The elbow of our welding arm joins two powered joints at right angles. The datum is where their axes cross: J3 along y, J4 along x.

J3's output comes from the -y side. Its flange face is at y -38, with a 48 mm spigot, twelve M4 threads on a 76 mm circle and a 4 mm dowel at radius 30. Round it, the joint is 110 mm across up to y -68, then 89. At that step twelve M4 screw heads on a 102 mm circle stand out to y -64. Its seal runs in a 116 mm bore, and the upper arm ends at y -74.5.

J4 is screwed in from +x. It needs a face at x 104, a 90.1 mm locating bore ahead of that, and twelve M3 threads on an 83 mm circle. Its 70 mm motor and tail reach back to x 40, and three screw heads on the tail to x 37.4. A ring of 108.8 mm bore turns round the nose from x 97, and the forearm starts at x 117.5.

J3 gives 140 N m, 215 at peak; J4's seat sees 113 N m of bending. A harness passes through, and its ties and J3's screws must be reachable. Dust and splashes stay out. 150 a year.

Two crossing bores with a hollow between them make a casting. At 150 a year a sand mould with one core suits it. A356 fills 4 mm walls, and the seats and rim are then milled and the outside painted.

The body tapers from radius 69 to 60 along x, with a 132 mm barrel blended in toward J3. The barrel ends at y -73.5, so 1 mm stays open to the upper arm.

J3's flange bears on an 8 mm floor, spot-faced to 6 mm under the screw heads. The nose is 100 mm across. That leaves 4.95 mm round J4's bore and 4.4 mm to the turning ring. J4's bending does not pass through that wall: it enters at the seat and runs back into the 4 mm shell. At a mean radius of 59 mm it gives about 113,000 / (π x 59² x 4) = 2.6 MPa there, and up to about twice that beside the opening opposite J3, so stiffness and casting set the walls.

Opposite J3 the shell is cut by a plane slanted 20°. Through this opening a key reaches J3's screws before J4 goes in. Its flat rim, 9 mm wide at the rounded end and 17 mm at the tip toward J4, with four M3 threads, takes a gasket and cover.

The part in CadQuery (millimetres):

```python
"""Elbow."""

import math
import cadquery as cq

PITCH = {3: 0.5, 4: 0.7, 5: 0.8, 6: 1, 8: 1.25, 10: 1.5, 12: 1.75}
CLEAR = {3: 3.4, 4: 4.5, 5: 5.5, 6: 6.6, 8: 9, 10: 11}
HEAD = {3: 5.5, 4: 7, 5: 8.5, 6: 10, 8: 13, 10: 16}
LEAD = 0.5  # lead-in chamfer
PLAY = 0.05
SEAM = 1  # gap between two links


class Drive:
    """One size of joint. z runs toward the output from the seat in the link that carries it."""

    def __init__(self, d, circle, screw, count, ring, spline, spline_top, out_circle,
                 seam, seat, lower, waist, upper, web, floor, dowel, motor, lengths):
        self.d = d
        self.circle = circle
        self.screw = screw
        self.ring = ring
        self.count = count
        self.out_circle = out_circle
        self.seam = seam
        self.seat = seat
        self.web = web
        self.floor = floor
        self.dowel = dowel
        self.motor = motor
        self.lengths = lengths
        self.socket = d + 2 * PLAY
        self.sensor = spline + 4
        self.face = spline_top + lower + waist + upper  # the next link is screwed on here
        self.back = self.face + floor
        self.step = ring + screw + 1.5
        self.dowel_circle = (web / 2 + out_circle) / 2 - 1
        self.half = 180 / count


SPOT = 2
MEDIUM = Drive(d=110, circle=51, screw=4, count=12, ring=25, spline=85, spline_top=37, out_circle=38,
               seam=19, seat=16, lower=5, waist=5, upper=8, web=48, floor=8, dowel=4, motor=84, lengths=(35, 12, 12))
COMPACT = Drive(d=90, circle=41.5, screw=3, count=12, ring=22, spline=70, spline_top=32, out_circle=31,
                seam=13, seat=14, lower=8, waist=5, upper=7, web=44, floor=7, dowel=3, motor=70, lengths=(30, 16, 12))
J3 = cq.Plane(origin=(0, -93, 0), xDir=(0, 0, -1), normal=(0, 1, 0))
J4 = cq.Plane(origin=(104, 0, 0), xDir=(0, 0, 1), normal=(1, 0, 0))

RIM = 8
LIP = 5
COVER_GRIP = 4
SLANT = math.radians(20)
COVER_NORMAL = cq.Vector(-math.sin(SLANT), math.cos(SLANT), 0)
COVER_FACE = cq.Plane(origin=COVER_NORMAL * 29, xDir=(0, 0, 1), normal=COVER_NORMAL)
COVER_SCREWS = [(41, -38), (-41, -38), (42, 48), (-42, 48)]
COVER_M = 3
COVER_SCREW = {3: 10, 4: 12}

ROWS = [(0, 69), (48, 66), (96, 60)]  # (place, radius) along the elbow's axis
BARREL_R, BARREL_LENGTH = 66, 73.5
BLEND = 12
WALL = 4
J4_REACH, J3_REACH = 64, 66
ELBOW_NOSE = 100  # under the forearm's band


def corners(points):
    """The corners of an outline; a third number chamfers its corner."""
    out = []
    for k, (a, b, *chamfered) in enumerate(points):
        if not chamfered:
            out.append((a, b))
            continue
        for other in (points[k - 1], points[(k + 1) % len(points)]):
            way = cq.Vector(other[0] - a, other[1] - b).normalized() * chamfered[0]
            out.append((a + way.x, b + way.y))
    return out


def turned(places, *points):
    """A turned piece at each place, from (radius, z) corners."""
    piece = cq.Workplane("XZ").polyline(corners(points)).close().revolve(360, (0, 0, 0), (0, 1, 0)).val()
    return places.eachpoint(lambda loc: piece.moved(loc), True)


def tapped(places, d, depth):
    """Blind threads, drilled three pitches deeper."""
    core, end = (d - PITCH[d]) / 2, depth + 3 * PITCH[d]
    return turned(places, (0, 0), (d / 2, 0), (d / 2, -depth), (core, -depth), (core, -end), (0, -end - 0.36 * core))


def socket(s):
    """The bores that take a joint."""
    end = s.seam - SEAM / 2
    return turned(
        cq.Workplane(J4),
        (0, -s.seat - 1), (s.motor / 2 + 0.5, -s.seat - 1), (s.motor / 2 + 0.5, 0, LEAD), (s.socket / 2, 0),
        (s.socket / 2, end - LEAD), (s.socket / 2 + LEAD, end), (0, end),
    )


def cup(s):
    """The inside of what is screwed to a joint's output, from the seam to the pilot."""
    start = s.seam + SEAM / 2
    return turned(
        cq.Workplane(J3),
        (0, start), (s.d / 2 + 3 + LEAD, start), (s.d / 2 + 3, start + LEAD), (s.d / 2 + 3, s.step),
        (s.sensor / 2 + 2, s.step), (s.sensor / 2 + 2, s.face), (s.web / 2, s.face, LEAD),
        (s.web / 2, s.back + 1), (0, s.back + 1),
    )


def skin(inset=0):
    """The link's outside with its covers on, or what lies inset under it."""
    rows = [(r - inset, x) for x, r in ROWS]
    r0, end = rows[0][0], rows[-1][1]
    mid = r0 * math.sqrt(0.5)
    lean = (rows[-1][0] - rows[-2][0], rows[-1][1] - rows[-2][1])
    spindle = (
        cq.Workplane("YX")
        .moveTo(0, -r0)
        .threePointArc((mid, -mid), rows[0])
        .spline(rows[1:], tangents=[(0, 1), lean], includeCurrent=True)
        .lineTo(0, end)
        .close()
        .revolve(360, (0, 0, 0), (0, 1, 0))
    )
    r = BARREL_R - inset
    barrel = (
        cq.Workplane(cq.Plane(origin=(0, 0, 0), xDir=(-1, 0, 0), normal=(0, -1, 0)))
        .circle(r)
        .extrude(BARREL_LENGTH)
    )

    def on_barrel(p):
        return abs(math.hypot(p.x, p.z) - r) < 0.01 and p.y > 1 - BARREL_LENGTH

    return (
        spindle.union(barrel)
        .edges()
        .filter(lambda e: e.geomType() != "LINE" and on_barrel(e.positionAt(0.3)) and on_barrel(e.positionAt(0.6)))
        .fillet(BLEND + inset)
    )


def beyond(height=0):
    """All that lies outside a cover's face."""
    return cq.Workplane(COVER_FACE).workplane(offset=height).rect(260, 400).extrude(150)


def outline():
    """The egg in which the cover's face cuts the link, inset by the rim."""
    sheet = cq.Face.makePlane(400, 400, COVER_FACE.origin, COVER_FACE.zDir)
    return skin(RIM).val().intersect(sheet).clean().Faces()[0]


def screw_bosses():
    width = 2 * COVER_M + 4
    bosses = cq.Workplane(COVER_FACE).workplane(offset=LIP + 1)
    for u, v in COVER_SCREWS:
        way = cq.Vector(u, v / 2 if v > 0 else v).normalized()
        bosses = bosses.moveTo(u + 10 * way.x, v + 10 * way.y).slot2D(
            20 + width, width, math.degrees(math.atan2(way.y, way.x))
        )
    return bosses.extrude(-(LIP + 1 + 3 * COVER_M + 5))


def window():
    """The opening under a cover, inside a flat rim."""
    return cq.Solid.extrudeLinear(outline().translate(COVER_NORMAL * -(LIP + 1)), COVER_NORMAL * (LIP + 6))


def room():
    """What the core leaves hollow behind the joints' seats and floors."""
    s = MEDIUM
    j4_seat = cq.Workplane(J4).workplane(offset=-COMPACT.seat).circle(J4_REACH).extrude(COMPACT.seat + COMPACT.seam + 5)
    j3_floor = turned(
        cq.Workplane(J3),
        (0, 0), (J3_REACH, 0), (J3_REACH, s.step + 5), (s.sensor / 2 + 8, s.step + 5),
        (s.sensor / 2 + 7, s.back, 2), (0, s.back),
    )
    return (
        skin(WALL)
        .cut(j4_seat)
        .cut(j3_floor)
        .cut(beyond(-LIP))
        .union(window())
        .cut(screw_bosses())
    )


# Hollows the skin, takes the covers off, and machines seats and rims.
elbow = skin().cut(beyond()).cut(room())
elbow = elbow.cut(
    tapped(cq.Workplane(COVER_FACE).pushPoints(COVER_SCREWS), COVER_M, COVER_SCREW[COVER_M] - COVER_GRIP + 1.5)
)

# The cup on J3's output
s = MEDIUM
floor = cq.Workplane(J3).workplane(offset=s.back + 1)
screws = floor.polarArray(s.out_circle, s.half, 360, s.count)
elbow = (
    elbow.cut(cup(s))
    .cut(screws.circle((HEAD[s.screw] + 2.5) / 2).extrude(-(SPOT + 1)))
    .cut(screws.circle(CLEAR[s.screw] / 2).extrude(-(s.floor + 1)))
    .cut(floor.pushPoints([(-s.dowel_circle, 0)]).circle((s.dowel + PLAY) / 2).extrude(-(s.floor + 1)))
)

# The nose and the socket for J4
s = COMPACT
nose = cq.Workplane(J4).workplane(offset=-10).circle(ELBOW_NOSE / 2).extrude(10 + s.seam - SEAM / 2)
gear_screws = cq.Workplane(J4).polarArray(s.circle, s.half, 360, s.count)
elbow = (
    elbow.union(nose)
    .cut(socket(s))
    .cut(tapped(gear_screws, s.screw, s.lengths[0] - s.ring + 2))
)

result = elbow
```
